A cordless work light stands on a rover's deck and needs a base, ten a year, for outdoor use.

Origin: the deck's top, under the light's foot thread; x across, y to the rear.
- The light's foot is flat, 240 mm wide, from y -20 to y 32, with a 1/4-20 thread at the origin. It must stand 44 mm above the deck, so that its head meets the stops on the case behind it.
- The light must not swivel on its one screw.
- A slotted rail, 30 mm high, has its rear face at y -22 and runs from x -181 to x 9. The slot in that face is 8.2 mm high, its middle 15 mm up.
- The deck has M5 threads at x ±40, y 50. Nothing can be screwed in front.
- The light weighs 1.34 kg, with its weight at most 160 mm above the deck; jolts treble it.

Screws are possible only at the rear, so the front has to hook in. A tongue 7.4 mm thick slides 5 mm into the rail's slot, and two 9 mm thick ears behind take M5 screws with large washers. A jolt of 39 N at 160 mm tips with 6.3 N m. Over the 74 mm from tongue to ears that is about 85 N, spread along 103 mm of tongue.

Tongue, ears and hollow body in one piece suit printing in nylon powder at this volume. The body is 210 x 62 mm and 44 mm high, with 3 mm walls, two inner ribs and a 4 mm top. It is open below, so the powder falls out and the light's screw can be reached before the pedestal goes on the deck.

A 7 mm hole passes that screw. Behind the foot a rib 4 mm high runs along the top, 0.4 mm clear, and stops the light from swivelling.

The part in build123d (millimetres):

```python
"""Lamp pedestal. Hollow from below. Its tongue lies in the lamp rail's slot, two ears are screwed to the deck, and a rib keeps the lamp's stand from swivelling. The origin is on the deck's top under the body's middle, 10 mm behind the brief's origin"""

from build123d import *

PLATE = 3
PRINT_PLAY = 0.4
TYRE_D = 330
AXLE_Z = TYRE_D / 2
FRAME_H = 140
FRAME_TOP = AXLE_Z + FRAME_H / 2
GASKET_GAP = 2
DECK_UNDER = FRAME_TOP + GASKET_GAP
DECK_Z = DECK_UNDER + PLATE
RAIL = 25
PROFILE = 30
SLOTS = {PROFILE: (8.2, 2.2, 16.5, 5, 12, 6.8), RAIL: (6.2, 2, 12, 4.8, 10, 5)}  # mouth, lip, width, shoulder, core, bore
LAMP_Y = -175
LAMP_Z = 402
LAMP_FOOT = -118
LAMP_BASE_W = 52
LAMP_BASE_Y = 6
PEDESTAL, PEDESTAL_Y = (210, 62), -165
PEDESTAL_TOP, PEDESTAL_EARS, PEDESTAL_EAR_T, TONGUE = 4, ((-40, 40), (40, 40)), 9, 6
PEDESTAL_H = LAMP_Z + LAMP_FOOT - DECK_Z
LOW, HIGH = (Align.CENTER, Align.CENTER, Align.MIN), (Align.CENTER, Align.CENTER, Align.MAX)
SIDES = (-1, 1)


def holes(face, spots, d, depth):
    """Holes that go down from a plane."""
    with Locations(*[face.location * Pos(*spot) for spot in spots]):
        Cylinder(d / 2, depth, align=HIGH, mode=Mode.SUBTRACT)


def block(x0, x1, y0, y1, z0, z1, mode=Mode.ADD):
    with Locations(((x0 + x1) / 2, (y0 + y1) / 2, z0)):
        Box(abs(x1 - x0), abs(y1 - y0), z1 - z0, align=LOW, mode=mode)


def rounded(plane, width, height, radius, at=(0, 0)):
    with BuildSketch(plane) as sketch:
        with Locations(at):
            RectangleRounded(width, height, radius)
    return sketch.sketch


length, width = PEDESTAL
heel = LAMP_Y + LAMP_BASE_Y + LAMP_BASE_W / 2 - PEDESTAL_Y + PRINT_PLAY
with BuildPart() as pedestal:
    extrude(rounded(Plane.XY, length, width, 6), PEDESTAL_H)
    half = SLOTS[PROFILE][0] / 2 - PRINT_PLAY
    block(6 - length / 2, 4, -width / 2 - TONGUE, 0, PROFILE / 2 - half, PROFILE / 2 + half)
    for x, y in PEDESTAL_EARS:
        extrude(rounded(Plane.XY, 18, 28, 5, (x, y - 5)), PEDESTAL_EAR_T)
    block(8 - length / 2, length / 2 - 8, heel, heel + 4, PEDESTAL_H, PEDESTAL_H + 4)
    for s in SIDES:
        extrude(rounded(Plane.XY, length / 2 - 17, width - 6, 3, (s * (length / 4 + 5.5), 0)), PEDESTAL_H - PEDESTAL_TOP, mode=Mode.SUBTRACT)
    extrude(rounded(Plane.XY, 22, width - 6, 3), PEDESTAL_H - PEDESTAL_TOP, mode=Mode.SUBTRACT)
    holes(Plane.XY.offset(PEDESTAL_EAR_T), PEDESTAL_EARS, 6, PEDESTAL_EAR_T)
    holes(Plane.XY.offset(PEDESTAL_H), [(0, LAMP_Y - PEDESTAL_Y)], 7, PEDESTAL_TOP)

result = pedestal.part
```
